The hatch closes the electronics bay of a rescue buoy, and carries the controls that a lifeguard uses. 500 a year.

Datum: the middle of the sealing face, z outward.
- Opening: 224 x 154 mm, corners R27. Round it lies a flat face 20 mm wide, in a recess of 266 x 196.
- Twelve M4 threads lie below that face, at (±37, ±84), (±119, ±26) and (±109, ±74).
- It carries a rotary main switch (19 mm thread, knob 7.3 mm high on its seal), a charging socket (16 mm) and a vent (12 mm), each with a nut behind.
- Switch and socket, with their plugs, reach 54 mm in from the outer surface. An electronics box lies 51 mm below the sealing face.
- A throw or a rope must not turn the switch.
- Nothing may stand more than 30 mm above the sealing face.
- IP67: 1 m of water. Years of sun and salt; bright orange.

Sun decides the material: ASA keeps its colour and toughness outdoors, and it moulds well. Injection moulding forms groove, lip and collar in one shot.

The plate is 264 x 194 mm and 4 thick, and its middle is raised by 5 mm. The step stiffens it, and gives the plugs room: from a flat plate they would end 0.8 mm above the electronics box, from the raised panel nearly 6.

A groove for a 3 mm O-ring runs 15 mm outside the opening, beyond the screws. The screws therefore need sealing washers, but the seal has an unbroken face. At 1 m depth the water presses with about 10 kPa x 0.045 m² = 450 N, toward the seat.

A lip inside the opening, 5 mm deep with 1 mm of play, centres the hatch. Round the switch stands a collar of 38 mm bore and 9.5 high, 2 mm above the knob. Two 4 mm gaps drain it.

The model, in build123d:

```python
"""Hatch. z = 0 lies on the hull. A lip centres it in the mouth, and a collar guards the switch."""

import math
from build123d import *

CORD_SQUEEZE, GROOVE_WIDE = 0.25, 1.3  # every O-ring loses a quarter of its cord, in a groove of 1.3 cords
HATCH_CORD = 3
MOUTH_L, MOUTH_W, MOUTH_R, LEDGE = 224, 154, 27, 20
SCREW_LAND, CORD_LAND = 7, 15  # from the mouth's edge to the hatch's screws, and to its O-ring
CLEAR = {3: 3.4, 4: 4.5, 5: 5.5}
DRAFT, ROOT_R = 1, 0.8  # of the moulded pieces
HATCH_L, HATCH_W, HATCH_R = MOUTH_L + 2 * LEDGE, MOUTH_W + 2 * LEDGE, MOUTH_R + LEDGE
HATCH_T, CROWN_H, CROWN_SIZE, CROWN_SLOPE = 4, 5, (212, 142, 21), 40
RIB_T, RIB_DROP = 2, 5
SWITCH_AT, SOCKET_AT, VENT_AT = (-30, -38), (30, -38), (0, 30)
SWITCH_D, SOCKET_D, VENT_D = 19, 16, 12
GUARD_BORE = 38
GUARD_T = 2.6
GUARD_H = 9.5
GUARD_DRAIN = 4
DOWN = (Align.CENTER, Align.CENTER, Align.MAX)
UP = (Align.CENTER, Align.CENTER, Align.MIN)


def polar(r, angle):
    return r * math.cos(math.radians(angle)), r * math.sin(math.radians(angle))


def corners_of(length, width, y0=0):
    return [(x * length / 2, y0 + y * width / 2) for x in (-1, 1) for y in (-1, 1)]


def grown(shape, more):
    """A rounded rectangle of (length, width, radius), made larger all round."""
    return shape[0] + 2 * more, shape[1] + 2 * more, shape[2] + more


def groove_of(cord):
    """Width and depth of an O-ring's groove."""
    return round(GROOVE_WIDE * cord, 1), round((1 - CORD_SQUEEZE) * cord, 1)


def frame_of(line, width):
    """A strip along a rounded rectangle."""
    with BuildSketch() as frame:
        RectangleRounded(*grown(line, width / 2))
        RectangleRounded(*grown(line, -width / 2), mode=Mode.SUBTRACT)
    return frame.sketch


MOUTH = (MOUTH_L, MOUTH_W, MOUTH_R)
HATCH_CORD_LINE = grown(MOUTH, CORD_LAND)
HATCH_CORNER = polar(MOUTH_R + SCREW_LAND, 45)[0] - MOUTH_R
HATCH_SCREWS = corners_of(74, MOUTH_W + 2 * SCREW_LAND) + corners_of(MOUTH_L + 2 * SCREW_LAND, 52) + corners_of(MOUTH_L + 2 * HATCH_CORNER, MOUTH_W + 2 * HATCH_CORNER)
PANEL_Z = CROWN_H + HATCH_T


def crown(inset):
    """The hatch's raised panel, or with an inset the hollow under it."""
    length, width, radius = CROWN_SIZE
    shift = inset * math.tan(math.radians(45 - CROWN_SLOPE / 2))
    with BuildPart() as panel:
        with BuildSketch(Plane.XY.offset(HATCH_T - inset)):
            RectangleRounded(length + 4 - 2 * shift, width + 4 - 2 * shift, radius + 2 - shift)
        extrude(amount=CROWN_H, taper=CROWN_SLOPE)
        fillet(panel.faces().sort_by(Axis.Z)[-1].edges(), 6 - inset)
    return panel.part


width, depth = groove_of(HATCH_CORD)
with BuildPart() as hatch:
    with BuildSketch():
        RectangleRounded(HATCH_L, HATCH_W, HATCH_R)
    extrude(amount=HATCH_T, taper=DRAFT)
    fillet(hatch.faces().sort_by(Axis.Z)[-1].edges(), 1.5)
    add(crown(0))
    fillet(hatch.edges(Select.LAST).filter_by_position(Axis.Z, HATCH_T - 0.01, HATCH_T + 0.01), 2)
    add(crown(HATCH_T), mode=Mode.SUBTRACT)
    with BuildSketch():
        add(frame_of(HATCH_CORD_LINE, width))
    extrude(amount=depth, mode=Mode.SUBTRACT)
    with BuildSketch():
        add(frame_of(grown(MOUTH, -1 - RIB_T / 2), RIB_T))
    extrude(amount=-RIB_DROP, taper=DRAFT)
    fillet(hatch.edges(Select.LAST).filter_by_position(Axis.Z, -0.01, 0.01), ROOT_R)
    with BuildSketch(Plane.XY.offset(PANEL_Z)):
        with Locations(SWITCH_AT):
            Circle(GUARD_BORE / 2 + GUARD_T)
            Circle(GUARD_BORE / 2, mode=Mode.SUBTRACT)
            Rectangle(GUARD_DRAIN, 2 * GUARD_BORE, mode=Mode.SUBTRACT)
    extrude(amount=GUARD_H, taper=DRAFT)
    fillet(hatch.edges().filter_by(GeomType.CIRCLE).group_by(Axis.Z)[-1], ROOT_R)
    with Locations(*[(x, y, HATCH_T) for x, y in HATCH_SCREWS]):
        Cone(CLEAR[4] / 2, CLEAR[4] / 2 + 0.06, HATCH_T, align=DOWN, mode=Mode.SUBTRACT)
    for at, d in ((SWITCH_AT, SWITCH_D), (SOCKET_AT, SOCKET_D), (VENT_AT, VENT_D)):
        with Locations((*at, CROWN_H)):
            Cone(d / 2 + 0.16, d / 2 + 0.1, HATCH_T, align=UP, mode=Mode.SUBTRACT)

result = hatch.part
```
